This upper shell joins a drone's motor to its arm, 2,400 a year, and takes 118 N of lift and 3 N m of torque in pesticide mist. From the point where motor and tube axes cross, x outward: the 30 mm tube ends at x = -41, with a 3.1 mm hole on top at -72; the lower shell, a 70 mm drum with a nose 40 mm wide to x = 47, has its rim 0.4 mm below the tube's axis, M3 threads at x = -69 and -60, y = ±21.5, and M3 x 20 screws rising at x = 36, y = ±11 from 15 mm down, and its electronics reach up to 3.5 mm below the axis. The motor stands on a 67 mm flange with a 24 mm spigot 2 mm deep, four M3 threads on a 32 mm circle at 45 degrees, and three 3.5 mm wires at 24 mm radius, at 0 and ±16 degrees; its 69 mm ring spins 3.6 mm above the flange's seat.

At 2,400 a year a die pays, and casting gives deck, tube saddle and nose in one A380 shell with 3 degree draft. The deck is 10 mm above the tube's axis and 3 mm thick, which leaves 10.5 mm over the electronics for the wires to turn upward.

The saddle grips 42 mm of tube, against 118 N x 41 mm = 4.8 N m at the tube's end. Its ridge is cut away level with the deck, since it would otherwise foul the spinning ring.

The two shells pinch the tube across the 0.4 mm slit. Pads round the four lug screws, and the two nose bosses, stand 0.25 mm into it. They seat after 0.15 mm of closing, so the screws can't bend the lugs further.

The 24.1 mm pilot and the deck's holes are machined in one set-up, to keep the motor true. An M3 thread over the tube's hole takes a key screw. Paint keeps off the mist.

CAD program (CadQuery, mm):

```python
"""Pod top. Die-cast saddle and motor deck; the nose's bosses stand as far into the slit as the lugs' pads."""

import math
import cadquery as cq


def sin(degrees):
    return math.sin(math.radians(degrees))


def cos(degrees):
    return math.cos(math.radians(degrees))


def tan(degrees):
    return math.tan(math.radians(degrees))


M3_CLEAR = 3.4
M3_CORE = 2.5
TUBE_D = 30
POD_D = 70
POD_DRAFT = 3
POD_DECK = 10
TOP_WALL = 3
POD_BLEND = 0.6
POD_MOUTH, POD_TUBE_END, POD_SLEEVE_D = -83, -41, 36
LUG_START, LUG_HALF, LUG_T = -76, 25.5, 4
POD_SCREW_X, POD_SCREW_Y = (-69, -60), (-21.5, 21.5)
POD_SCREWS = [(x, y) for x in POD_SCREW_X for y in POD_SCREW_Y]
LUG_PAD_H, LUG_PAD_W, LUG_PAD_END, LUG_PAD_DRAFT = 0.25, 5, 3, 20  # pads round the screws stand in the slit, and seat once the tube is gripped
POD_PIN_X = -72
NOSE_X = 47
NOSE_HALF = 20
NOSE_CORNER = 7
NOSE_TOP = 9
NOSE_SCREWS = [(36, -11), (36, 11)]
NOSE_BOSS, NOSE_TAP, PASSAGE_W = 8.3, 6.1, 26
BELL_D = 69
STATOR_BORE = 24
BASE_SCREWS = [(16 * cos(a), 16 * sin(a)) for a in (45, 135, 225, 315)]
PHASE_RADIUS = 24
PHASE_ANGLES = (-16, 0, 16)
PHASE_HOLE = 4.5


def turned(x, y, angle):
    return x * cos(angle) - y * sin(angle), x * sin(angle) + y * cos(angle)


def drilled(at, d, depth, core, thread):
    """The room of a tapped hole with its drill point; it is d wide for the length of its thread, then core wide."""
    return (
        cq.Workplane("XZ")
        .polyline([
            (0, -1), (d / 2, -1), (d / 2, thread), (core / 2, thread),
            (core / 2, depth), (0, depth + 0.3 * core),
        ])
        .close()
        .revolve(360, (0, 0), (0, 1))
        .translate(at)
    )


def drafted_slab(x0, x1, half, corner, z0, z1, draft=POD_DRAFT, edge=0):
    """A rounded block that narrows from z0 toward z1, where its edge may be rounded too."""
    outline = cq.Sketch().rect(x1 - x0, 2 * half).vertices().fillet(corner)
    base = cq.Plane(origin=((x0 + x1) / 2, 0, z0), xDir=(1, 0, 0), normal=(0, 0, z1 - z0))
    slab = cq.Workplane(base).placeSketch(outline).extrude(abs(z1 - z0), taper=draft)
    if edge:
        slab = slab.faces(">Z" if z1 > z0 else "<Z").edges().fillet(edge)
    return slab


def drafted_drum(d, z0, z1, at=(0, 0), draft=POD_DRAFT):
    ends = sorted([(d, z0), (d - 2 * abs(z1 - z0) * tan(draft), z1)], key=lambda step: step[1])
    (d_low, low), (d_high, high) = ends
    return (
        cq.Workplane("XZ")
        .polyline([(d_low / 2, low), (d_high / 2, high), (0, high), (0, low)])
        .close()
        .revolve(360, (0, 0), (0, 1))
        .translate((*at, 0))
    )


def trough(d, x0, x1, z0):
    """Half a cylinder along X beyond z0, with drafted ends."""
    return (
        cq.Workplane("YZ", origin=(x0 - 1, 0, 0))
        .circle(d / 2)
        .extrude(x1 - x0 + 2)
        .intersect(drafted_slab(x0, x1, d, 2, z0, d / 1.8))
    )


def creases(part):
    """The sharp inside edges of a casting."""
    solid = part.val()
    faces = part.faces().vals()

    def hollow(edge):
        middle = edge.positionAt(0.5)
        normals = [face.normalAt(middle) for face in faces if any(edge.isSame(e) for e in face.Edges())]
        return normals[0].dot(normals[-1]) < 0.9 and solid.isInside(
            middle + (normals[0] - normals[-1]).normalized() * 0.05
        )

    return part.edges().filter(hollow)


nose = (
    drafted_slab(0, NOSE_X, NOSE_HALF, NOSE_CORNER, 0, NOSE_TOP)
    .faces(">Z").edges().chamfer(2.5)
)
body = (
    trough(POD_SLEEVE_D, POD_MOUTH, -20, 0)
    .cut(drafted_drum(BELL_D + 3, POD_DECK, 2 * POD_DECK, draft=-POD_DRAFT))
    .union(drafted_drum(POD_D, 0, POD_DECK))
    .union(nose)
    .union(drafted_slab(LUG_START, -15, LUG_HALF, 4, 0, LUG_T))
)
body = creases(body).fillet(POD_BLEND)

machined = True

roof = POD_DECK - TOP_WALL
room = (
    drafted_drum(POD_D - 2 * TOP_WALL, -1, roof)
    .faces(">Z").edges().fillet(1.5)
    .union(drafted_slab(0, NOSE_X - TOP_WALL, NOSE_HALF - TOP_WALL, NOSE_CORNER - TOP_WALL, -1, NOSE_TOP - TOP_WALL, edge=1))
    .union(drafted_slab(POD_TUBE_END - 5, -20, PASSAGE_W / 2, 2, -1, roof - 0.5, edge=1))
    .union(trough(TUBE_D, POD_MOUTH - 2, POD_TUBE_END + 1, -1))
)

top = body.cut(room)
for at in NOSE_SCREWS:
    top = top.union(drafted_drum(NOSE_BOSS, roof, -LUG_PAD_H, at))
top = creases(top).fillet(POD_BLEND)

pad = drafted_slab(POD_SCREW_X[0] - LUG_PAD_END, POD_SCREW_X[1] + LUG_PAD_END, LUG_PAD_W / 2, 1.5, 0, -LUG_PAD_H, draft=LUG_PAD_DRAFT)
for y in POD_SCREW_Y:
    top = top.union(pad.translate((0, y, 0)))

if machined:
    deck_holes = (
        cq.Workplane("XY", origin=(0, 0, roof - 1))
        .circle((STATOR_BORE + 0.1) / 2)
        .pushPoints(BASE_SCREWS)
        .circle(M3_CLEAR / 2)
        .pushPoints([turned(PHASE_RADIUS, 0, a) for a in PHASE_ANGLES])
        .circle(PHASE_HOLE / 2)
        .extrude(TOP_WALL + 2)
    )
    saddle_holes = (
        cq.Workplane("XY")
        .pushPoints(POD_SCREWS)
        .circle(M3_CLEAR / 2)
        .pushPoints([(POD_PIN_X, 0)])
        .circle(3 / 2)
        .extrude(2 * POD_SLEEVE_D, both=True)
    )
    top = top.cut(deck_holes).cut(saddle_holes)
    for x, y in NOSE_SCREWS:
        top = top.cut(drilled((x, y, -LUG_PAD_H), 3, NOSE_TAP + 1, M3_CORE, NOSE_TAP))

result = top
```
